- Covers and cools the speed controller on a drone's arm. It must go on last and lift off with the motor in place.
- Datum: arm tube axis for height, motor axis for distance inboard.
- It stands on a flat saddle, 36 mm wide, 19 mm above the tube. M3 threads there: 51 and 143 mm inboard, 12.5 mm each side of centre.
- Controller: potted, with sealed sockets; 69 to 112 mm inboard, 28 mm wide, top at 37.8 mm. A 1.5 mm thermal pad on top should be squeezed to 1.2 mm. Two screw ears at its inboard end, 3 mm thick, reach 119.5 mm inboard and 15.5 mm each side of centre.
- Supply leads rise through the saddle 128 mm inboard.
- Three 4.5 mm motor leads, 4.8 mm apart, leave toward the motor at 23 mm height, from a plug that ends 59 mm inboard.
- The motor's rim has a 46 mm radius from 27 mm height up; blades pass above 60 mm.
- Rotor wash, spray and detergent. 600 a year.

Heat leaves through the controller's top, so the cover has to be the heat sink. I mill it from 6061-T6 bar, outside and fins first and then the hollow, and anodise it.

The ceiling is at 39 mm, which squeezes the pad to 1.2 mm. The roof is 4 mm thick. Seven grooves, 2 mm wide and 2 mm deep, run lengthwise above the controller and out at the motor's end, where the rotor's wash can sweep them.

The body is 84 x 36 mm with 2 mm walls, so the 32 mm hollow clears the controller's body by 2 mm a side and its screw ears by 0.5 mm, and has room for the supply leads behind it. A notch 15 mm wide and 7 mm high lets the three motor leads out; being open at the bottom, it lets the cover lift straight off.

A 3 mm thick tab at each end takes two screws. The outer pair lies outside the motor's rim, so a driver reaches it from above.

The part in build123d (millimetres):

```python
"""Controller housing. A finned lid that goes on last and lifts straight off, with the motor in place."""

from build123d import *

SADDLE_Z = 19
SADDLE_W = 36
ESC_X, ESC_TOP, ESC_TAB, ESC_TAB_T, ESC_WALL, ESC_CHAMFER = (-139, -55), 43, 8, 3, 2, 3
ESC_SCREWS = [(x, y) for x in (ESC_X[0] - 4, ESC_X[1] + 4) for y in (-12.5, 12.5)]  # the outer pair stands clear of the motor's rim
FIN_PITCH = 4
FIN_GAP = 2
FIN_DEPTH = 2
FIN_START = -110
FINS = 7
PHASE_WAY = (15, 7)
CLEAR = {3: 3.4, 4: 4.5, 5: 5.5, 6: 6.6, 8: 9}
BASE = (Align.CENTER, Align.CENTER, Align.MIN)
CUT = Mode.SUBTRACT


def holes(d, spots, z0, z1):
    with Locations(*[(x, y, min(z0, z1)) for x, y in spots]):
        Cylinder(d / 2, abs(z1 - z0), align=BASE, mode=CUT)


def block(x, y, z, r=0, mode=Mode.ADD):
    """A box between ranges (a single number is a centred width), its upright corners rounded by r."""
    (x0, x1), (y0, y1), (z0, z1) = (v if isinstance(v, tuple) else (-v / 2, v / 2) for v in (x, y, z))
    extrude(outline([(x0, y0, r), (x1, y0, r), (x1, y1, r), (x0, y1, r)], Plane.XY.offset(z0)), z1 - z0, mode=mode)


def outline(corners, plane=Plane.XY):
    """A sketch through corners (u, v) or (u, v, radius)."""
    with BuildSketch(plane) as s:
        Polygon(*[c[:2] for c in corners], align=None)
        for u, v, r in (c for c in corners if len(c) > 2 and c[2]):
            fillet(s.vertices().sort_by_distance((u, v, 0))[0], r)
    return s.sketch


FIN_YS = [(k - (FINS - 1) / 2) * FIN_PITCH for k in range(FINS)]
ESC_CEILING, ESC_CORNER = ESC_TOP - FIN_DEPTH - 2, 4.5

x0, x1 = ESC_X
with BuildPart() as p:
    block(ESC_X, SADDLE_W, (SADDLE_Z, ESC_TOP), 4)
    chamfer(p.edges().group_by(Axis.Z)[-1], ESC_CHAMFER)
    block((x0 - ESC_TAB, x1 + ESC_TAB), SADDLE_W, (SADDLE_Z, SADDLE_Z + ESC_TAB_T), 3)
    block((x0 + ESC_WALL, x1 - ESC_WALL), SADDLE_W - 2 * ESC_WALL, (SADDLE_Z, ESC_CEILING), ESC_CORNER, CUT)
    block((x1 - 10, x1 + 20), PHASE_WAY[0], (SADDLE_Z, SADDLE_Z + PHASE_WAY[1]), mode=CUT)
    with BuildSketch(Plane.XY.offset(ESC_TOP)):  # cooling fins
        with Locations(*[((FIN_START + x1) / 2, y) for y in FIN_YS]):
            SlotCenterToCenter(x1 - FIN_START, FIN_GAP)
    extrude(amount=-FIN_DEPTH, mode=CUT)
    holes(CLEAR[3], ESC_SCREWS, SADDLE_Z, SADDLE_Z + ESC_TAB_T)

result = p.part
```
